The drive shaft of a rubber track turns in a flanged bearing between two sprockets. This part holds that bearing above the track frame.

Heights are from the shaft's axis; widths from the track's middle, outboard positive; in mm.
- Frame: a flat steel plate, top 94 below the axis, with M10 threads 47 ahead of and behind the axis, at +11.
- Bearing: UCFL205, two M10 bolts 99 apart. Its back face is at -18.75, its centre 16 outboard of that.
- A 42 diameter hub turns behind the bearing.
- Load: 2,630 N across the shaft, in any direction.
- The sprockets must be lined up with the wheels, 3 each way.
- Room: sprocket faces at ±34; track lugs pass 69 from the axis.
- No room for nuts behind the bearing.
- Gravel and water. 800 a year.

Seen from the side this is an L: an upright plate for the bearing and a foot for the frame. One fold in laser-cut plate makes it, so there is no weld beside the bearing seat.

S235 at 8 mm is enough. The load acts about 20 mm from the plate's middle, which makes 53 N·m when it pushes up or down; across the 120 mm fold that is 41 MPa. Pushing forward or back is harder on the foot: 94 mm up, the load tips the bracket with 247 N·m about the foot's end, 107 mm from the far bolt, which then holds 2,310 N. The upright plate stands up to 37 mm from that bolt, so half the foot, 49 mm wide beside its slot, takes 85 N·m. That is about 160 MPa, still below the 235 MPa at which S235 yields. The thickness also gives the two M10 bearing bolts a thread, so no nuts are needed.

The bolts stand one above the other. The plate can then taper to a round top about 65 mm above the axis, inside the lugs' path at 69. A 50 mm hole clears the turning hub by 4 mm.

The foot reaches to +28 and has two slots, 11 mm wide, that allow 3 mm of shift each way. It stays 6 mm from the outer sprocket, which shifts with it. The inside bend radius is 12 mm.

The model, in OpenSCAD:

```openscad
// Bearing bracket. x along the track from the shaft's axis; y up from the foot's underside, 94 below the axis; z outboard from the upright plate's inboard face, which stands at -26.75 from the track's middle.

$fn = 96;
eps = 0.01;

HEAVY_PLATE = 8;
CLEAR_10 = 11;
DRIVE = [0, 450];  // the shaft's axis: ahead, and above the ground
SADDLE_Z = 356;
UNIT_W = 68;
UNIT_BOLTS = 99;
RACE_L = 34.1;
RACE_FROM = 1.7;
UNIT_BACK = -RACE_L / 2 - RACE_FROM;
UNIT_THREAD = 10;
BRACKET_W = 120;
BRACKET_OUT = 28;
BRACKET_R = 12;
BRACKET_HOLE = 50;
BRACKET_BOLTS = [47, 11];
BRACKET_SLOT = 6;

function unit(v) = v / norm(v);
function xy(p) = [p[0], p[1]];

// The points that round the corner p, between its neighbours a and b, to the radius r.
function corner(a, p, b, r) =
    let (
        u = unit(a - p),
        v = unit(b - p),
        half = acos(u * v) / 2,
        centre = p + unit(u + v) * r / sin(half),
        start = p + u * r / tan(half) - centre,
        from = atan2(start[1], start[0]),
        turn = sign(cross(-u, v)) * (180 - 2 * half),
        n = ceil(abs(turn) / 360 * $fn)
    )
    [for (i = [0:n]) centre + r * [cos(from + turn * i / n), sin(from + turn * i / n)]];

// A face through corners [x, y, radius].
module outline(points) {
    n = len(points);
    polygon([
        for (k = [0:n - 1])
            let (p = points[k])
            each p[2] > 0
                ? corner(xy(points[(k + n - 1) % n]), xy(p), xy(points[(k + 1) % n]), p[2])
                : [xy(p)]
    ]);
}

BRACKET_AXIS = DRIVE[1] - SADDLE_Z;
BRACKET_BEND = HEAVY_PLATE + BRACKET_R;
BRACKET_FOOT = BRACKET_OUT - UNIT_BACK - BRACKET_R;
BRACKET_SLOTS = BRACKET_BOLTS[1] - UNIT_BACK;

// y up from the frame's plate
module bracket_flat() {
    half = [
        [BRACKET_W / 2, BRACKET_BEND, 0],
        [BRACKET_W / 2, 32, 10],
        [UNIT_W / 2 + 2, BRACKET_AXIS + 12, 30]
    ];
    difference() {
        outline(concat(
            half,
            [[0, BRACKET_AXIS + 86, 16]],
            [for (k = [len(half) - 1:-1:0]) [-half[k][0], half[k][1], half[k][2]]]
        ));
        translate([0, BRACKET_AXIS])
            circle(d = BRACKET_HOLE);
        for (k = [-1, 1])
            translate([0, BRACKET_AXIS + k * UNIT_BOLTS / 2])
                circle(d = UNIT_THREAD);
    }
}

// The foot and its bend, which runs 1 into the upright plate.
module bracket_foot() {
    top = BRACKET_BEND + 1;
    out = BRACKET_BEND + BRACKET_FOOT;
    translate([-BRACKET_W / 2, 0, 0])
        rotate([90, 0, 90])
            linear_extrude(BRACKET_W)
                outline([
                    [top, 0, 0],
                    [top, HEAVY_PLATE, 0],
                    [HEAVY_PLATE, HEAVY_PLATE, BRACKET_R],
                    [HEAVY_PLATE, out, 0],
                    [0, out, 0],
                    [0, 0, BRACKET_BEND]
                ]);
}

module bracket() {
    difference() {
        union() {
            linear_extrude(HEAVY_PLATE)
                bracket_flat();
            bracket_foot();
        }
        for (k = [-1, 1])
            translate([k * BRACKET_BOLTS[0], HEAVY_PLATE + eps, HEAVY_PLATE + BRACKET_SLOTS])
                rotate([90, 0, 0])
                    linear_extrude(HEAVY_PLATE + 2 * eps)
                        hull()
                            for (end = [-1, 1])
                                translate([0, end * BRACKET_SLOT / 2])
                                    circle(d = CLEAR_10);
    }
}

bracket();
```
